A robot's front hood slides up and down beside a hollow cast post, and this part closes the post's open side, guides the hood and carries its fittings. Places are given as millimetres behind the post's front, an arc of radius 3,500 centred 460 above the bench, and height above the bench: M3 frame threads at 41 (125, 186, 296, 416, 519, 588); a guide tongue 6 thick and 50 long with 1 mm corners, centred 17 behind, travelling 416 up from its lower end at 128; a fixed round guide's M3 screw at 13.8/603; a balancer's M4 at 38/634.5; a switch's two M3 at 38.5 (141, 155); a catch pin's M3 at 27/648; a glide strip 16 x 8 at 5.5/621.5. The post is 51 deep and ends at 663, with its top front corner rounded to a radius of 35; the deck lies at 115 and the roof at 659. From 606 up a beam runs back from the post, and the beam's own liner begins with an upright edge, 67 behind the post's front at 606. The shut hood can press the tongue down with 50 N; 300 are needed a year.

Everything here lies in one plane, so the part is a flat laser-cut sheet without a bend. The laser follows the bowed edges and slot at no extra cost, and all places come from one cut.

The slot is 6.6 mm wide and follows the hood's arc. Over the tongue's 50 mm the arc rises only 50² / (8 x 3,483) = 0.09 mm, so a straight tongue runs freely in the 0.6 mm of play. The slot's lower end is the hood's stop: 50 N on the 4 x 2 mm between the tongue's corners is about 6 MPa.

Steel 2 mm thick takes the M3 countersinks, which are 1.66 mm deep; 1.5 mm sheet would be cut through. It also holds a clinch nut for the round guide, so that screw needs no loose nut inside the post.

The six frame screws go in from inside the case, and once the hood is off, the sheet comes off with all its fittings for service. It is powder coated.

The model, in build123d:

```python
"""Left post liner.

Z is the height above the bench. Y counts backward from a line 12 behind the post's foremost point,
and X from the middle of the case, so the sheet lies at X -302 to -300.
"""

import math
from collections import namedtuple
from build123d import *

LEFT = (-1, 0, 0)
RIGHT = (1, 0, 0)
SIDES = (1, -1)
HANGING = (Align.CENTER, Align.CENTER, Align.MAX)
CUT = Mode.SUBTRACT
CLEARANCE = {2: 2.4, 2.5: 2.9, 3: 3.4, 4: 4.5, 5: 5.5, 6: 6.6, 8: 9}
CLINCH_D = 4.2
CAP, BUTTON, SUNK, GRUB = "ISO4762", "ISO7380", "ISO10642", "ISO4026"
HEADS = {  # head diameter, head height, key
    CAP: {2: (3.8, 2, 1.5), 2.5: (4.5, 2.5, 2), 3: (5.5, 3, 2.5), 4: (7, 4, 3), 5: (8.5, 5, 4), 6: (10, 6, 5)},
    BUTTON: {3: (5.7, 1.65, 2), 4: (7.6, 2.2, 2.5), 5: (9.5, 2.75, 3)},
    SUNK: {3: (6.72, 1.86, 2), 4: (8.96, 2.48, 2.5)},
    GRUB: {2: (2, 0, 0.9), 3: (3, 0, 1.5), 4: (4, 0, 2)},
}
Screws = namedtuple("Screws", "kind d length grip seats")  # grip: what lies between the head's seat and the thread


def facing(way, *points):
    """Places at the points, with their z axis along way."""
    return [Plane(origin=p, z_dir=way).location for p in points]


def boss(seats, d, depth, start=0, mode=Mode.ADD):
    with Locations(*[seat * Pos(0, 0, -start) for seat in seats]):
        Cylinder(d / 2, depth - start, align=HANGING, mode=mode)


def bore(seats, d, depth, start=0):
    boss(seats, d, depth, start, CUT)


def lead_in(seats, d, size=0.5):
    with Locations(*seats):
        Cone(d / 2, d / 2 + size, size, align=HANGING, mode=CUT)


def clear(*groups):
    """Clearance holes for the screws, countersunk where their heads ask for it."""
    for g in groups:
        bore(g.seats, CLEARANCE[g.d], g.grip + 0.5, -0.5 * (g.kind != SUNK))
        if g.kind == SUNK:
            lead_in(g.seats, CLEARANCE[g.d], (HEADS[SUNK][g.d][0] - CLEARANCE[g.d]) / 2)


def behind(g, wall=0):
    """Where the screws' nuts lie, behind a wall of that thickness."""
    return [seat * Pos(0, 0, -g.grip - wall) * Rot(180, 0, 0) for seat in g.seats]


def clinch(g, wall):
    bore(behind(g, wall), CLINCH_D, wall)


TOP = 663
DECK_Z = 115
BOW_R, BOW_Y, BOW_Z = 3500, 3488, 460  # the posts and the hood are arcs about this centre
POST_DEEP = 51
POST_X = 302
CORNER_R = 35
BEAM_LOW = 606
LINER_T, ROOF_T, HOOD_T = 2, 4, 4
LINER_X = POST_X - LINER_T


def bow(z, inset=0):
    """The point at height z on the arc that lies inset behind the posts' front."""
    return BOW_Y - math.sqrt((BOW_R - inset) ** 2 - (z - BOW_Z) ** 2), z


def on_bow(x, z, inset=0, way=1):
    """A place on that arc, facing out of the front (way 1) or into the case (way -1)."""
    y = bow(z, inset)[0]
    return Plane(origin=(x, y, z), x_dir=RIGHT, z_dir=(0, way * (y - BOW_Y), way * (z - BOW_Z))).location


UPRIGHT_TOP = TOP - ROOF_T
POST_LINER_AT = [bow(z, 41) for z in (125, 186, 296, 416, 519, 588)]
LINER_AT = POST_LINER_AT + [(y, BEAM_LOW + 10) for y in (170, 320, 470)]
LINER_SCREWS = Screws(SUNK, 3, 8, LINER_T, facing(LEFT, *[(LINER_X, y, z) for y, z in LINER_AT]))
STILE_REAR = 1.5
STILE_BACK = HOOD_T + 0.1 + STILE_REAR
SLIDER_Z = 153
SLIDER_X = 291
SLIDER_LONG = 50
SLOT_INSET = 17
SLOT_W = 6.6
GUIDE_Z = 603
GUIDE_D = 16
SLIDER_AT = [on_bow(s * SLIDER_X, SLIDER_Z, STILE_BACK + 0.07) * Rot(0, 0, 90 - 90 * s) for s in SIDES]
GUIDE_AT = (LINER_X, *bow(GUIDE_Z, STILE_BACK + GUIDE_D / 2 + 0.2))
GUIDE_SCREWS = Screws(CAP, 3, 10, 6, facing(LEFT, (GUIDE_AT[0] - 6, *GUIDE_AT[1:])))
BALANCER_D = 41
BALANCER_AT = (POST_X, *bow(634.5, SLOT_INSET + (BALANCER_D + 1) / 2))
BALANCER_SCREWS = Screws(BUTTON, 4, 10, LINER_T, facing(LEFT, (LINER_X, *BALANCER_AT[1:])))
REED_AT, REED_HOLES, REED_FLANGE = (POST_X, *bow(SLIDER_Z - 5, 38.5)), 14, 3
REED_SCREWS = Screws(BUTTON, 3, 8, LINER_T + REED_FLANGE, facing(LEFT, *[(LINER_X, REED_AT[1], REED_AT[2] + s * REED_HOLES / 2) for s in SIDES]))
CATCH_AT = (LINER_X, 20, 648)
CATCH_SCREWS = Screws(SUNK, 3, 10, LINER_T, facing(RIGHT, (POST_X, *CATCH_AT[1:])))
LINER_LOW = DECK_Z + 1
LINER_TOP = UPRIGHT_TOP - 2 * LINER_T
LINER_JOINT = 58


def make_right_post_liner():
    end = LINER_JOINT - 0.5
    with BuildPart() as liner:
        with BuildSketch(Plane.YZ.offset(LINER_X)):
            with BuildLine():
                ThreePointArc(bow(LINER_LOW, 1), bow(BOW_Z, 1), bow(LINER_TOP, 1))
                Polyline(bow(LINER_TOP, 1), (end, LINER_TOP), (end, BEAM_LOW), bow(BEAM_LOW, POST_DEEP))
                ThreePointArc(bow(BEAM_LOW, POST_DEEP), bow(BOW_Z, POST_DEEP), bow(LINER_LOW, POST_DEEP))
                Line(bow(LINER_LOW, POST_DEEP), bow(LINER_LOW, 1))
            make_face()
            fillet(vertices().sort_by_distance((0, LINER_TOP, 0))[0], CORNER_R - 8)
        extrude(amount=LINER_T, dir=RIGHT)
        start = Plane(SLIDER_AT[0] * Pos(0, -SLIDER_LONG / 2, 0))
        low = [start.from_local_coords((0, 0, STILE_BACK - SLOT_INSET + s * SLOT_W / 2)) for s in SIDES]
        with BuildSketch(Plane.YZ.offset(LINER_X)):
            with BuildLine():
                for s, p in zip(SIDES, low):
                    ThreePointArc((p.Y, p.Z), bow(BOW_Z, SLOT_INSET - s * SLOT_W / 2), bow(GUIDE_Z - 7, SLOT_INSET - s * SLOT_W / 2))
                Line(*[(p.Y, p.Z) for p in low])
                Line(*[bow(GUIDE_Z - 7, SLOT_INSET - s * SLOT_W / 2) for s in SIDES])
            make_face()
        extrude(amount=LINER_T, dir=RIGHT, mode=CUT)
        clear(LINER_SCREWS, BALANCER_SCREWS, REED_SCREWS, CATCH_SCREWS)
        clinch(GUIDE_SCREWS, LINER_T)
    return liner.part


with BuildPart() as liner:
    mirror(make_right_post_liner(), Plane.YZ)

result = liner.part
```
